- A carriage pulls itself along a fixed toothed belt. Two rollers lift the belt from the beam to the drive pulley; this is the roller.
- Belt: HTD 5M, 30 wide, steel cord. It runs on its smooth back, turns through 90°, and may not be bent round less than 60 mm that way.
- Room: measured from the pulley's axis, the back of the rising belt is at 31.1 mm, and the carriage plate's opening ends at 94 mm. The roller has to fit between.
- It turns on two sealed 6001 bearings (12 × 28 × 8) on a fixed journal, 34 mm long between collar and circlip. A spacer of 16 outside and 18 long keeps their inner rings apart.
- Belt pull up to 1,100 N, so 1.56 kN on the roller; belt speed 950 mm/s.
- Dusty hall, 6,000 h a year.
- 400 a year.

The diameter is almost settled: the belt asks for at least 60 mm, and the opening leaves 62.9. I take 60, which keeps more than 2 mm to the plate, even at the opening's rounded corners.

The length is 34, the journal's free length, so the 30 mm belt has 2 mm to spare on each side. The rim is plain, without flanges.

It is turned from 6061 bar. The load is modest, 780 N on each bearing at about 300 rev/min, and the wall over the bearings is 16 mm thick, so steel would only add mass to the carriage.

A seat 8 deep is bored from each end, and the 24 mm bore between them leaves a 2 mm shoulder behind each outer ring. The shoulders are 18 apart, the same as the spacer, so the bearings aren't forced against each other. The outer rings turn with the roller under a load of fixed direction and would creep in a loose seat; the seats are therefore 27.98, a press fit. Chamfers of 0.5 lead the bearings in and take the edge off the rim.

The model, in build123d:

```python
"""Idler."""

from build123d import *

X, Y, Z = Vector(1, 0, 0), Vector(0, 1, 0), Vector(0, 0, 1)
IDLER_D, IDLER_W, IDLER_WAIST, BEARING = 60, 34, 24, (12, 28, 8)  # a steel-cord 5M belt takes 60 on its back; bearing 6001
BEARING_SEAT = BEARING[1] - 0.02
CUT = Mode.SUBTRACT
STANDING = (Align.CENTER, Align.CENTER, Align.MIN)


def spot(point, z_dir=Z, x_dir=None):
    """A place with its z along z_dir."""
    z_dir = Vector(z_dir)
    return Location(Plane(point, x_dir=(Y if abs(z_dir.X) > 0.9 else X) if x_dir is None else x_dir, z_dir=z_dir))


def boss(d, start, end, at=(0, 0, 0), along=Z, mode=Mode.ADD):
    with Locations(spot(Vector(at) + along * start, along)):
        Cylinder(d / 2, end - start, align=STANDING, mode=mode)


with BuildPart() as idler:
    boss(IDLER_D, -IDLER_W / 2, IDLER_W / 2)
    boss(IDLER_WAIST, -IDLER_W / 2, IDLER_W / 2, mode=CUT)
    for end in (Z, -Z):
        boss(BEARING_SEAT, IDLER_W / 2 - BEARING[2], IDLER_W / 2, along=end, mode=CUT)
    rims = idler.edges().filter_by(GeomType.CIRCLE).group_by(Axis.Z)
    chamfer(rims[0] + rims[-1], 0.5)

result = idler.part
```
